Users steer a robot arm with a round keypad on its wrist. This part seats the keypad and closes the opening in the wrist's two half shells.

The shells' flat end face is the datum:
- An inward lip, 3.5 mm thick below the face, with a bore of 57 mm. It is split through its middle, and the part can be laid into one half before the other closes.
- The lip has a notch, 4.8 mm wide and out to radius 31.4 mm, to fix the angle.
- Foam tape 1.5 mm thick can go under the lip; squeeze it by a third.
- Keypad: 57.6 mm across, base 1.6 mm thick, glued in; a 2 mm lead leaves at its centre.
- Finger pressure must not push the part in or turn it.
- Indoor use; 100 a year.

Because the shells close round it, the disc needs no screws: it is shaped like a flanged spool. A disc 69 mm across rests on the shells' face and takes the finger pressure. A neck of 56 mm passes the lip with 0.5 mm all round, and a hook of 61 mm behind it keeps the disc from coming out.

The hook lies 4.5 mm below the face, 1 mm behind the lip. The 1.5 mm tape in that gap is squeezed by a third and pulls the disc down onto the shells, and takes up some of the castings' tolerance.

A lug 4 mm wide on the neck reaches radius 31 mm and sits in the notch, so the arrow keys keep their direction. The keypad lies in a recess 58 mm across and 2 mm deep, which hides its edge. Under it a 2.5 mm floor has an 8 mm hole for the lead.

An undercut spool with a lug would need a mould with slides. Printed in PA12, it needs no tool at 100 a year.

The part in build123d (millimetres):

```python
"""Key disc. The black disc on the wrist, trapped by the shells' lip, with a seat for the keypad."""

from build123d import *

LIP_WIDTH, LIP_THICK, LIP_PLAY = 8, 3.5, 0.5      # the shells' inward lip, which traps the disc
FOAM_GAP = 1
CAP_HOOK = (2.5, 1.6)
DISC_PLANE = Plane((87, 73, 0), (1, -0.21, 0), (0.21, 1, 0))
DISC_R, DISC_KEY = 34.5, 4      # a lug on the disc's neck lies in a notch of the lip


def turned(points, angle=360):
    """A body of revolution about z through (radius, z) points."""
    return Solid.revolve(Face(Wire.make_polygon([(r, 0, z) for r, z in points])), angle, Axis.Z)


def disc_key(play):
    return DISC_PLANE.location * Pos(DISC_R - 8, -DISC_KEY / 2 - play, -LIP_THICK - 3 * play) * Solid.make_box(4.5 + play, DISC_KEY + 2 * play,
                                                                                                               LIP_THICK + 6 * play)


def hooked_neck(radius):
    """The neck that the shells' lip traps, from its bore round the hook to the shells' end, which is z = 0."""
    neck, under, (hook, thick) = radius - LIP_WIDTH - LIP_PLAY, -LIP_THICK - FOAM_GAP, CAP_HOOK
    return [(neck - 2, under - thick), (neck + hook, under - thick), (neck + hook, under), (neck, under), (neck, 0)]


neck = hooked_neck(DISC_R + 2)
with BuildPart() as disc:
    add(turned([(4, 1.5), (29, 1.5), (29, 3.5), (DISC_R - 2, 3.5), (DISC_R, 1.5), (DISC_R, 0), *neck[::-1], (neck[0][0], -1), (4, -1)]))
    add(DISC_PLANE.location.inverse() * disc_key(0))

result = disc.part
```
